Design the nozzle round the propeller of a small underwater thruster. It steers the flow, guards the outlet, and takes knocks against rock and steel. Distances run from its inlet face towards the outlet.

1. The inlet face seats on a guard with a rim 112.8 mm across. A pilot on that guard, 103.7 mm across and 3.5 mm high, centres the nozzle.
2. Three 2.2 mm tapping screws come through the guard on a 108.4 mm circle, evenly spaced, and reach 5.5 mm in.
3. The propeller is 99 mm across, with its blades between 10 and 24 mm.
4. Its nut, 15 mm across, stands out to 52 mm on the axis and must stay reachable. It is turned by a straight bar through a 2.5 mm cross hole, whose axis lies at 46 mm.
5. A 25 mm ball must not reach the blades from the outlet.
6. It lives in sea water. We need 900 a year.

The ball decides the outlet guard. Without one, the gap from nut to wall would be 42 mm. A ring between 25 and 28 mm radius splits it into gaps of at most 21.5 mm, and leaves an opening 50 mm across over the nut. Six spokes, 3 mm wide and 5 mm deep, tie the ring to the wall, 15 mm behind the blades.

The nut's bar decides the length. In a nozzle 46 mm long the cross hole lies level with the outlet face, so a 2.5 mm bar runs 1.25 mm into the ring. The nozzle therefore ends at 44 mm, where the bar clears guard and wall by 0.75 mm, and the nut can be turned while the nozzle is on.

The bore narrows from 104 mm at the inlet to 98.7 mm at the outlet, inside the guard's rim, which leaves 1.7 mm at the blade tips. The outside narrows too, from 112.8 to 107 mm. Core and cavity therefore both draw freely from a tool parted at the inlet face, and the guard's windows have 2° of draft the same way.

Glass-filled polyamide is tough and does not corrode, and 900 a year suits a mould. The wall is 4.4 mm at the inlet, enough for three blind 1.7 mm screw holes, 7 mm deep.

The part in CadQuery (millimetres):

```python
"""Duct. The nozzle, with the outlet guard moulded in. z runs towards the outlet, which lies at -2; the inlet face, the brief's datum, is at z = -46."""

import cadquery as cq

DUCT_OUTSIDE, DUCT_INSIDE, DUCT_Z = (53.5, 55.6, 56.4), (49.9, 51.3, 52), (-2, -25, -46)  # the outlet clears the nut's bar, whose axis lies at 0
SPOKES = 6
SPOKE_W = 3
GUARD_T = 5
GUARD_RING_R = 26.5
MOULD_DRAFT = 2
DUCT_SCREW_R = 54.2


def spoke_windows(inner, outer):
    """The openings between the spokes, from one ring to the next."""
    return (
        cq.Sketch()
        .circle(outer)
        .circle(inner, mode="s")
        .parray(outer / 2, 0, 360, SPOKES)
        .rect(outer + 2, SPOKE_W, mode="s")
        .reset()
        .vertices()
        .fillet(2.5)
        .reset()
    )


def duct_wall(radii):
    return list(zip(radii, DUCT_Z))


under = cq.Workplane("XY", origin=(0, 0, DUCT_Z[0] - GUARD_T))
windows = under.placeSketch(
    spoke_windows(GUARD_RING_R + SPOKE_W / 2, DUCT_INSIDE[0] - 0.4)
).extrude(GUARD_T, taper=MOULD_DRAFT)
centre = under.circle(GUARD_RING_R - SPOKE_W / 2).extrude(GUARD_T, taper=MOULD_DRAFT)
guard = under.circle(DUCT_INSIDE[0] + 1.5).extrude(GUARD_T).cut(windows).cut(centre)

outside, inside = duct_wall(DUCT_OUTSIDE), duct_wall(DUCT_INSIDE)
screw_holes = (
    cq.Workplane("XY", origin=(0, 0, DUCT_Z[2]))
    .polarArray(DUCT_SCREW_R, 90, 360, 3)
    .circle(1.7 / 2)
    .extrude(7)
)
part = (
    cq.Workplane("XZ")
    .moveTo(*outside[0])
    .threePointArc(outside[1], outside[2])
    .lineTo(*inside[2])
    .threePointArc(inside[1], inside[0])
    .close()
    .revolve(360, (0, 0, 0), (0, 1, 0))
    .union(guard)
    .cut(screw_holes)
)

result = part
```
